The fill light on the front of a robot's camera head gets hot and needs cooling. It draws 6 W, of which about a quarter leaves as light. Its case should stay below 95 C with 60 C air in the head, where a fan keeps the air moving.

From the centre of an opening in the head's plastic face, 96 mm wide and 28 high: screw lugs for M4 lie 65 mm to each side, and 25 mm of depth is free behind the face. A camera window starts 24 mm above the centre, and the face ends 22 mm below it. Rain must not enter; a foam strip runs round the opening.

The light is 72 x 22 mm with a screw foot at each end, M4, 42 mm from the centre. Its 3 mm lead leaves from its back, 31.5 mm from the centre. 50 a year.

The heat has to pass from a light outside to moving air inside, through a sealed face. One piece of 6061 does both jobs: a plate that closes the opening, and fins that reach through it. It is milled from both sides and anodised.

The plate is 144 x 40 x 5 mm. It covers the foam and takes the screws at ±65. The light screws flat onto it, into M4 threads at ±42.

Nine fins, 2.5 mm thick, 26 high and 18 deep, stand 9 mm apart and clear the opening by 1 mm above and below. They offer 9 x 2 x 26 x 18 = 8,400 mm². At 15 W/m²K, plus the bare front at 10, they pass about 0.17 W/K, so 4.5 W gives 27 degrees: 87 C, to be tested. The bare front gets as hot, some 20 degrees above where metal burns a finger at a touch, and nothing about a plain plate warns of it. So a hot-surface sign, ISO 7010 W017, is asked of the head's designer: a weatherproof sticker, 25 mm a side, on the face above one end of the plate. Its middle lies 80 mm to the side of the opening's centre and 35 above it, outside the camera window.

The lead's 5 mm hole lies 31.5 mm off centre, between two fins and under the light. A rubber sleeve grommet closes it round the lead. The light's M4 threads run right through the plate too, so its screws go in with thread lock, which seals them.

The model, in CadQuery:

```python
"""Light sink."""

import cadquery as cq

SINK_PLATE = (144, 40, 5)
SINK_SCREW_Y = 65
FINS = 9
FIN_PITCH = 9
FIN_SIZE = (2.5, 26, 18)
LIGHT_LEAD = (3.5 * FIN_PITCH, 5, 3)  # place, hole and lead; the hole lies between two fins, under the light, and a rubber grommet seals it

UNIT_EAR = 12
UNITS = {"Fill light": (72, 22, 8)}

CLEAR = {3: 3.4, 4: 4.5, 5: 5.5, 6: 6.6, 8: 9}

LIGHT_SCREW_X = (UNITS["Fill light"][0] + UNIT_EAR) / 2
SINK_SCREWS, LIGHT_SCREWS = [(SINK_SCREW_Y, 0), (-SINK_SCREW_Y, 0)], [(LIGHT_SCREW_X, 0), (-LIGHT_SCREW_X, 0)]


def make_light_sink():
    """The fill light is screwed to its face, on thermal paste. From the opening's centre, on the head's face: x across, y up the head, z outward."""
    top = SINK_PLATE[2]
    plate = (
        cq.Workplane("XY")
        .box(*SINK_PLATE, centered=(True, True, False))
        .edges("|Z").fillet(4)
        .faces(">Z").workplane(origin=(0, 0, top))
        .pushPoints(SINK_SCREWS).hole(CLEAR[4], top)
        .pushPoints(LIGHT_SCREWS).hole(4, top)
        .pushPoints([(-LIGHT_LEAD[0], 0)]).hole(LIGHT_LEAD[1], top)
    )
    fins = (
        cq.Workplane("XY")
        .rarray(FIN_PITCH, 1, FINS, 1)
        .rect(FIN_SIZE[0], FIN_SIZE[1])
        .extrude(-FIN_SIZE[2])
    )
    return plate.union(fins)


result = make_light_sink()
```
